- A guitar string winds on this piece when it is tuned. Six per guitar, 30,000 a year.
- It is fast on a steel spindle, 7 mm thick, that reaches 27 mm inward from a mounting plate (the datum). The spindle has a 2 mm cross hole 16.5 mm from the datum, and a knurl, not drawn, that keys this piece to it.
- It turns in a bore in the wooden head, 10.3 mm wide and 30 deep from the datum. A slot opens the bore from 8.5 to 24.5 mm, where the string winds; the wood on both sides is its bearing.
- The string is nylon or wound nylon, 0.7 to 1.1 mm thick, and pulls up to 85 N.
- It is pushed in blind, across the open slot into the far bore.
- White, and kind to the string.

ABS is moulded straight over the spindle. That saves an assembly step and gives a smooth white surface for the string.

The outside is 10 mm, which leaves 0.3 of play in the bore: free to turn, yet well guided. Over the 7 mm core the wall is an even 1.5 mm, good for moulding. The inner end is closed by 2 mm, so only plastic meets the far bore.

It starts 0.5 mm from the plate, so it can't rub there, and ends at 29 mm, 1 short of the bore's floor. That leaves about 4.5 mm in the wood beyond the slot, 3.7 of it at full diameter. A 0.8 mm chamfer on this end finds the far bore as the roller crosses the slot.

The 2 mm string hole lines up with the spindle's, in the middle of the slot, and passes the thickest string with room to thread it.

The part in CadQuery (millimetres):

```python
"""Roller."""

import cadquery as cq

SLOT_IN = 16.5
ROLLER_D = 10
ROLLER_L, ROLLER_GAP, STRING_HOLE_D = 28.5, 0.5, 2
SPINDLE_D = 7
SPINDLE_L = 27

roller = (
    cq.Workplane("XY", origin=(0, 0, -ROLLER_GAP))
    .circle(ROLLER_D / 2)
    .extrude(-ROLLER_L)
    .faces("<Z")
    .edges()
    .chamfer(0.8)
)
spindle = cq.Workplane("XY").circle(SPINDLE_D / 2).extrude(-SPINDLE_L)
string_hole = (
    cq.Workplane("XZ", origin=(0, 0, -SLOT_IN))
    .circle(STRING_HOLE_D / 2)
    .extrude(ROLLER_D, both=True)
)

result = roller.cut(spindle).cut(string_hole)
```
